An ink pad of 48.6 x 26 x 6 mm has to hang face down in a stamp, and come out by hand for renewal; this part holds it, glued in by its back. It slides from the front into a tunnel 55 mm wide, 8.3 mm high and 29 mm deep. Halfway along, each side wall has a window 2.5 mm wide and 2.3 mm high, starting at the sill. Keys 1 mm thick hang 25.8 mm either side of the middle, 3.2 mm in front of the halfway line, down to 2.8 mm above the sill. Upside down, the part must not go home. From below, a text plate of 47 x 18 mm presses the pad with 5 N. The plate's carrier, 50.6 mm long, stays 1.9 mm behind the text's face. A finger pushes the part out from the back. Water-based ink wets it, and 500,000 are needed a year.

ABS, moulded in a plain open-and-shut tool, suits a box with draft on all walls. The body is 51 x 28.4 x 8 mm, so it passes between the keys with 0.3 mm a side. Its 6.6 mm depth sinks the pad 0.6 mm below the rim, so it clears the sills as the tray slides. A fingertip can still touch it through the opening, which is 26 mm wide. The inner edges at the ends are bevelled to lead the text plate in.

Runners at the open rim widen it to 54.6 mm. They are 1.8 mm high and pass under the keys. Turned over, they lie at the top and strike them.

In each runner two slits free a tongue about 9 mm long. Its round bead reaches 0.4 mm into the tunnel's window and clicks there. A 0.7 mm ramp under the back edge lifts the tray onto the far sill if it droops on the way in. An arrow marks the front.

The part in OpenSCAD (millimetres):

```openscad
// Pad tray. Open side down.

$fn = 96;
eps = 0.01;

DRAFT = 0.5;
PLAY = 0.2;
BASE_X = 29.7;
TUNNEL_X = 27.5;
ROOT_R = 0.4;
TRAY_L = 51;
TRAY_W = 28.4;
TRAY_H = 8;
TRAY_WALL = 1.1;
TRAY_FLOOR = 1.4;
ARROW_W = 2.4;
ARROW_SIDE = 4.3;
RELIEF = 0.2;
RUNNER_X = TUNNEL_X - PLAY;
RUNNER_H = 1.8;
NOSE_RAMP = 0.7;
TONGUE_L = 7;
SLIT_W = 0.7;
DETENT_R = 2;
DETENT_BITE = 0.4;
SLIT_X = (TRAY_L + SLIT_W) / 2;
SLIT_Y = DETENT_R + SLIT_W / 2;
PLATE_W = 20.2;

// block with drafted sides, corners of radius r at z = 0 and a rounded top edge
module drafted_block(l, w, h, r, fillet, below = 0) {
    steps = 24;
    arc_x = r - (h - fillet) * tan(DRAFT) - fillet / cos(DRAFT);
    profile = concat(
        [[0, -below], [r + below * tan(DRAFT), -below]],
        [for (i = [0:steps])
            let (a = DRAFT + (90 - DRAFT) * i / steps)
            [arc_x + fillet * cos(a), h - fillet + fillet * sin(a)]],
        [[0, h]]
    );
    hull()
        for (x = [-1, 1], y = [-1, 1])
            translate([x * (l / 2 - r), y * (w / 2 - r), 0])
                rotate_extrude()
                    polygon(profile);
}

module runners() {
    bead_x = TUNNEL_X + DETENT_BITE - DETENT_R;
    slit_l = TONGUE_L + DETENT_R;
    cross_x = (SLIT_X + BASE_X) / 2;

    linear_extrude(RUNNER_H)
        difference() {
            union() {
                offset(r = 0.6)
                    offset(delta = -0.6)
                        square([2 * RUNNER_X, TRAY_W - PLAY], center = true);
                // a bead clicks into the window in the tunnel's side wall
                for (x = [-bead_x, bead_x])
                    translate([x, 0])
                        circle(DETENT_R);
            }
            // two slits free the tongue that it springs on
            for (x = [-SLIT_X, SLIT_X])
                hull()
                    for (y = [SLIT_Y - slit_l, SLIT_Y])
                        translate([x, y])
                            circle(d = SLIT_W);
            for (x = [-cross_x, cross_x])
                translate([x, SLIT_Y])
                    square([BASE_X - SLIT_X, SLIT_W], center = true);
        }
}

module arrow() {
    arrow_h = sqrt(pow(ARROW_SIDE, 2) - pow(ARROW_W / 2, 2));
    translate([0, TRAY_WALL - (TRAY_W / 2 + RELIEF), 0])
        rotate([90, 0, 0])
            linear_extrude(TRAY_WALL)
                polygon([[-ARROW_W / 2, 0], [ARROW_W / 2, 0], [0, arrow_h]]);
}

module cavity() {
    drafted_block(
        TRAY_L - 2 * TRAY_WALL,
        TRAY_W - 2 * TRAY_WALL,
        TRAY_H - TRAY_FLOOR,
        r = 0.6,
        fillet = ROOT_R,
        below = eps
    );
}

// lead-in for the text plate's ends
module lead_in() {
    lead_x = TRAY_L / 2 - (TRAY_WALL - ROOT_R);
    rotate([90, 0, 0])
        linear_extrude(PLATE_W, center = true)
            polygon([
                [-lead_x - eps, -eps],
                [lead_x + eps, -eps],
                [lead_x - TRAY_WALL, TRAY_WALL],
                [-lead_x + TRAY_WALL, TRAY_WALL]
            ]);
}

// a ramp under the nose lifts it onto the back sill
module ramp() {
    translate([0, TRAY_W / 2, 0])
        rotate([90, 0, 90])
            linear_extrude(2 * BASE_X, center = true)
                polygon([
                    [-NOSE_RAMP - eps, -eps],
                    [NOSE_RAMP, -eps],
                    [NOSE_RAMP, NOSE_RAMP],
                    [0, NOSE_RAMP]
                ]);
}

difference() {
    union() {
        drafted_block(TRAY_L, TRAY_W, TRAY_H, r = 1, fillet = 0.6);
        runners();
        arrow();
    }
    cavity();
    lead_in();
    ramp();
}
```
